Behind its tether, a drone's belly needs a flat cover that comes off for service. Measure from the craft's centre, +y toward the tail.

- M3 countersunk screws hold it: two at (±33, 27) into metal posts, two at (±33, 112) into inserts in the plastic hull.
- The belly is flat over a width of 88 mm as far back as y = 112 mm, and narrows to 80 mm at y = 121 mm.
- The tether's link swings at the centre and needs everything up to y = 13 mm left open.
- No screw head may stand out of the lower face.
- It carries no payload, but the tether's plate lies between it and the posts and presses down on it at each of those two screws, with 25 N when the tether pulls upright and more when it leans. It meets rain, grit and rotor wash.
- Quantity: 300 a year.

With a few tens of newtons at each of two screws and little else to bear, this can be a plain sheet. Phenolic laminate stands rain, stays flat and needs no coating. Routing cuts the outline and holes from stock, with no tool to build for 300 pieces.

The panel is 82 x 106 mm, so it stays inside the flat belly and its front edge lies at y = 14 mm, clear of the link. Thickness follows from the screws. A 90 degree countersink 6.8 mm wide over a 3.4 mm hole is 1.7 mm deep. In 3 mm sheet that leaves 1.3 mm under the head, while 2 mm sheet would leave only 0.3 mm. The corners have a 5 mm radius.

The part in build123d (millimetres):

```python
"""Belly panel, drawn upside down: z = 0 is its lower face, with the countersinks. The origin is the panel's middle, 67 behind the craft's centre; +y is toward the tail."""

from build123d import *

M3_CLEAR = 3.4
POST_X = 33
POST_NEAR = 27
POST_FAR = 112
ANCHOR_POSTS = [(x, y) for x in (-POST_X, POST_X) for y in (-POST_NEAR, POST_NEAR)]
NOSE_POSTS, TAIL_INSERTS = ([(x, y) for x in (-POST_X, POST_X)] for y in (-POST_FAR, POST_FAR))
PANEL, PANEL_Y, PANEL_T, PANEL_R = (82, 106), 67, 3, 5
PANEL_HOLES, COUNTERSINK_D = [(x, y - PANEL_Y) for x, y in ANCHOR_POSTS + TAIL_INSERTS if y > 0], 6.8

with BuildPart() as panel:
    with BuildSketch():
        RectangleRounded(*PANEL, PANEL_R)
    extrude(amount=-PANEL_T)
    with Locations(*PANEL_HOLES):
        CounterSinkHole(M3_CLEAR / 2, COUNTERSINK_D / 2, counter_sink_angle=90)

result = panel.part
```
